In a robot's wrist, this upright shaft takes its drive from a mitre gear at the top and turns a large spur gear at the bottom. That gear surrounds the torch cable, so the shaft stands beside it. Heights are from the lower face of the spur gear.

- Spur gear: 60 teeth, module 1, 20° pressure angle, 0 to 10 mm high, 40 mm from this shaft's axis.
- Bearings: two 6900 (10 x 22 x 6) at 15 to 21 and 69 to 75, inner rings pressed on from above.
- Mitre gear: Ø8 bore with a flat 3.5 mm from the axis, from 75 to its floor at 82.5; M3 x 8 screw through the floor.
- Room round the lower end: Ø29.
- 0.72 N m peak, 7,500 rpm, grease.
- Yearly number: 400.

A centre distance of 40 mm with 60 teeth of module 1 leaves 20 teeth for the pinion, a 3:1 step. Its tip diameter is 22 mm, which fits the Ø29 room. The teeth are cut on the shaft itself, so there is no joint to slip.

The tooth force is only 0.72 N m / 10 mm = 72 N. Speed matters more: at 7,500 rpm the teeth would wear if left soft. The shaft is turned from toughened 42CrMo4, hobbed, and hardened on the teeth. They are cut 0.06 mm thin for backlash.

Above the teeth a Ø13 shoulder sets the lower bearing. One ground journal of 10.005 mm serves both bearings, 54 mm apart, and so steadies the overhung pinion. The top steps down to 7.97 mm with a flat. It ends at 82.5, where the M3 screw draws the mitre gear down on it.

The part in CadQuery (millimetres):

```python
"""Pinion shaft, upright along z. The lower face of the spur gear, from which the brief's heights are taken, is at z = -91."""

import math
import cadquery as cq

PITCH = {3: 0.5}


def polar(radius, angle):
    return radius * math.cos(math.radians(angle)), radius * math.sin(math.radians(angle))


def turned(profile):
    """A solid of revolution about z, from (diameter, z)."""
    return cq.Workplane("XZ").polyline([(d / 2, z) for d, z in profile]).close().revolve(360, (0, 0, 0), (0, 1, 0))


FIT = 0.03
K5 = 0.005
SMALL_BEARING = (10, 22, 6)  # 6900 with two seals
MITRE_BACK = 16
MITRE_NOSE = 7
STUB_D = 8
STUB_FLAT = 3.5
SMALL_JOURNAL = SMALL_BEARING[0] + K5
STUB = STUB_D - FIT
MODULE = 1
PINION_TEETH = 20
BACKLASH = 0.06
SPUR_Z = (-91, -81)
TOWER_BEARINGS = (-76, -MITRE_BACK - SMALL_BEARING[2])
PINION_TOP = -MITRE_NOSE - 1.5
SCREW = 3
SCREW_DEPTH = 8


def spur(teeth, z0, z1):
    """Involute teeth, the first on +x."""
    pitch, base = MODULE * teeth / 2, MODULE * teeth / 2 * math.cos(math.radians(20))
    root, tip = pitch - 1.25 * MODULE, pitch + MODULE

    def involute(r):
        a = math.acos(min(base / r, 1))
        return math.tan(a) - a

    def half(r):
        return math.degrees((math.pi * MODULE / 2 - BACKLASH) / (2 * pitch) + involute(pitch) - involute(r))

    radii = (root, pitch - 0.3 * MODULE, tip)
    gear = cq.Workplane("XY", origin=(0, 0, z0))
    for k in range(teeth):
        rise, fall = ([polar(r, 360 * k / teeth + way * half(r)) for r in radii] for way in (-1, 1))
        gear = gear.lineTo(*rise[0]) if k else gear.moveTo(*rise[0])
        gear = gear.threePointArc(rise[1], rise[2]).lineTo(*fall[2]).threePointArc(fall[1], fall[0])
    return gear.close().extrude(z1 - z0)


shaft = turned([
    (0, SPUR_Z[1]),
    (13, SPUR_Z[1]),
    (13, TOWER_BEARINGS[0]),
    (SMALL_JOURNAL, TOWER_BEARINGS[0]),
    (SMALL_JOURNAL, -MITRE_BACK - 0.5),
    (9.4, -MITRE_BACK - 0.2),
    (STUB, -MITRE_BACK - 0.2),
    (STUB, PINION_TOP - 0.3),
    (STUB - 0.6, PINION_TOP),
    (0, PINION_TOP),
])

# gear flat
gear_flat = cq.Workplane("XY", origin=(STUB_FLAT, 0, 6 - MITRE_BACK)).box(1, 20, 12, centered=(False, True, True))

# gear screw: the drilled hole lies under the thread
core = SCREW - PITCH[SCREW]
deep = SCREW_DEPTH + 2.5 * PITCH[SCREW]
gear_screw = turned([
    (0, 0.5),
    (SCREW, 0.5),
    (SCREW, -SCREW_DEPTH),
    (core, -SCREW_DEPTH),
    (core, -deep),
    (0, -deep - 0.3 * core),
]).translate((0, 0, PINION_TOP))

result = spur(PINION_TEETH, *SPUR_Z).union(shaft).cut(gear_flat).cut(gear_screw)
```
